- Closes the open end of an 80 mm air cylinder, guides and seals its rod, and stops the piston at the top of its stroke.
- Depths are from the cylinder's mouth.
- Cylinder: 82 mm bore at the mouth, then an 81 mm seat bore from 10 mm down to 16 mm, where a cone narrows it to 80 mm. A retaining ring bears down on the cover at 9 mm.
- Piston: its flat top must stop at 18 mm. An air hole, 1.5 mm across, enters the wall at 17.5 mm and must stay open.
- Rod: 25 mm, hard chromed, moves 40 mm.
- The cylinder slides sideways under its mounting plate, so nothing may stand above the mouth.
- Load: 1.0 MPa from below, or 5,000 N from the piston.
- 400 a year; 10 to 60 °C.

This is a round part with concentric seats, so I turn it from 6061-T6 bar and cut the bush seat and seal grooves in one chucking.

The disc is 80.88 mm across and 6.7 mm thick, enough for a 2.7 mm O-ring groove with 2 mm flanks. A 43.5 mm hub carries the rest. It reaches 2.3 mm below the disc and stops the piston there, which keeps a ring-shaped gap open in front of the air hole. Upwards it ends 0.5 mm under the mouth, so the cylinder can still slide.

The hub holds a pressed-in plain bush, 10 mm long, with the rod's O-ring below it in a 29.2 mm groove. The rest of the bore is 25.3 mm, so the rod touches only bush and seal.

Piston load bends the disc round the hub: at most 5,000 / (π × 43.5) × 18.7 × 6 / 6.7² = 91 MPa.

The part in CadQuery (millimetres):

```python
"""Rod cover. z = 0 is the disc's underside, 15.7 mm below the cylinder's mouth; z points up, towards the mouth."""

import cadquery as cq

STROKE = 40  # travel of piston and rod
BODY_L = 91
END_T = 8
SEAT_D = 81
RING_T = 2.5
RING_EDGE = 6.5
COVER_D, COVER_T = SEAT_D - 0.12, 6.7  # pushed home, the cover lies 0.25 under the ring's groove
COVER_GROOVE_D, COVER_GROOVE_W = 77.8, 2.7
HUB_D, HUB_UP, HUB_BORE = 43.5, 15.2, 25.3  # the hub ends just under the body's face
ROD_BUSH_D, ROD_BUSH_L = 28, 10
ROD_SEAL_D, ROD_SEAL_W, ROD_SEAL_Z = 29.2, 3.3, 1.5
PISTON_T = 20
PAD_H = 5
RING_Z = BODY_L - RING_EDGE - RING_T
ROD_COVER_Z = RING_Z - COVER_T
PISTON_Z = END_T + PAD_H
HUB_DOWN = ROD_COVER_Z - PISTON_Z - PISTON_T - STROKE

cover_groove = (
    cq.Workplane("XY", origin=(0, 0, (COVER_T - COVER_GROOVE_W) / 2))
    .circle(COVER_D / 2 + 1)
    .circle(COVER_GROOVE_D / 2)
    .extrude(COVER_GROOVE_W)
)

# stops the piston below, carries the bush above
hub = (
    cq.Workplane("XY", origin=(0, 0, -HUB_DOWN))
    .circle(HUB_D / 2)
    .extrude(HUB_DOWN + HUB_UP)
)

rod_seal = (
    cq.Workplane("XY", origin=(0, 0, ROD_SEAL_Z - ROD_SEAL_W / 2))
    .circle(ROD_SEAL_D / 2)
    .extrude(ROD_SEAL_W)
)

cover = (
    cq.Workplane("XY")
    .circle(COVER_D / 2)
    .extrude(COVER_T)
    .cut(cover_groove)
    .union(hub)
    .faces(">Z")
    .workplane(origin=(0, 0, HUB_UP))
    .cboreHole(HUB_BORE, ROD_BUSH_D, ROD_BUSH_L)
    .cut(rod_seal)
)

result = cover
```
